- Connects a servo to the jaw of a singing robot's head and swings it 15°, up to five times a second.
- Datum: the servo's axis.
- Servo output: 25-tooth spline, 5.9 mm over the teeth and 5.5 mm at their root, 4.5 mm high, with an M3 thread in its end. Peak torque 2 N m.
- Jaw: a flat nylon lug whose face lies 1 mm beyond the servo's case. It has pilot holes for 2.9 mm tapping screws at 52 mm forward, 26 down and at 63 forward, 32 down.
- Play would be heard as clicking.
- Yearly need: 10.

Play is the thing to avoid, so the lever sits straight on the spline with no separate horn. Its 5.7 mm bore reaches halfway up the servo's teeth. An M3 screw draws the lever on, while the hard teeth cut their own seats in the aluminium. They push about 0.45 mm² of metal into the gaps between them, which at a hardness of some 930 MPa takes 0.4 kN before friction. With a 5.45 mm bore, slightly smaller than the root of the teeth, they would have to push aside about 2.2 mm², for 2 kN. That is all an M3 screw of class 8.8 safely gives, and the metal would have nowhere to go. At 2 N m the flanks of the teeth bear on the aluminium with about 80 MPa. The bore is 3.5 mm deep, as much as the spline offers above the 1 mm gap, and leaves a 1.5 mm web for the screw to clamp.

The shape is two circles and their tangents, 12 mm wide at the servo and 9 mm at the far screw, milled from 5 mm thick 6061-T6. At 2 N m the section through the bore sees about 18 MPa, so the size comes from the spline and the screws, not from strength.

Two 3.4 mm holes, 12.5 mm apart, take the tapping screws. The second keeps the jaw from turning about the first. The underside is flat and lies on the lug.

The part in FreeCAD (millimetres):

```python
"""Jaw lever."""

import math
import FreeCAD as App
import Part
from FreeCAD import Vector

UP = Vector(0, 0, 1)
DOWN = Vector(0, 0, -1)
CLEAR = {2.5: 2.9, 3: 3.4, 4: 4.5, 5: 5.5, 6: 6.6, 10: 11}
JAW_PIVOT = (-22, 36)
JAW_SCREWS = [(-74, 10), (-85, 4)]
SPLINE_H = 4.5
CRANK_T = 5


def lever(a, ra, b, rb):
    """Two circles and the tangents between them."""
    along = math.atan2(b[1] - a[1], b[0] - a[0])
    turn = math.acos((ra - rb) / math.dist(a, b))
    on = lambda c, r, side: Vector(c[0] + r * math.cos(along + side * turn), c[1] + r * math.sin(along + side * turn), 0)
    outline = [
        Part.LineSegment(on(a, ra, 1), on(b, rb, 1)),
        Part.Arc(on(b, rb, 1), on(b, rb, 0), on(b, rb, -1)),
        Part.LineSegment(on(b, rb, -1), on(a, ra, -1)),
        Part.Arc(on(a, ra, -1), on(a, -ra, 0), on(a, ra, 1)),
    ]
    return Part.Face(Part.Wire([edge.toShape() for edge in outline]))


def holes(d, depth, points, way=UP):
    """Holes into a face that looks along way."""
    return [Part.makeCylinder(d / 2, depth, Vector(*p), -way) for p in points]


SPLINE_BORE = (5.7, SPLINE_H - 1)  # halfway up the spline's teeth, which cut their own seats


def make_jaw_lever():
    """From the servo's axis, x points to the back of the head and y up. The underside is z = 0."""
    screws = [(y - JAW_PIVOT[0], z - JAW_PIVOT[1]) for y, z in JAW_SCREWS]
    arm = lever((0, 0), 6, screws[1], 4.5).extrude(UP * CRANK_T)
    arm = arm.cut(holes(*SPLINE_BORE, [(0, 0, 0)], DOWN))
    arm = arm.cut(holes(CLEAR[3], CRANK_T, [(*p, CRANK_T) for p in ((0, 0), *screws)]))
    return arm.removeSplitter()


result = make_jaw_lever()
Part.show(result)
```
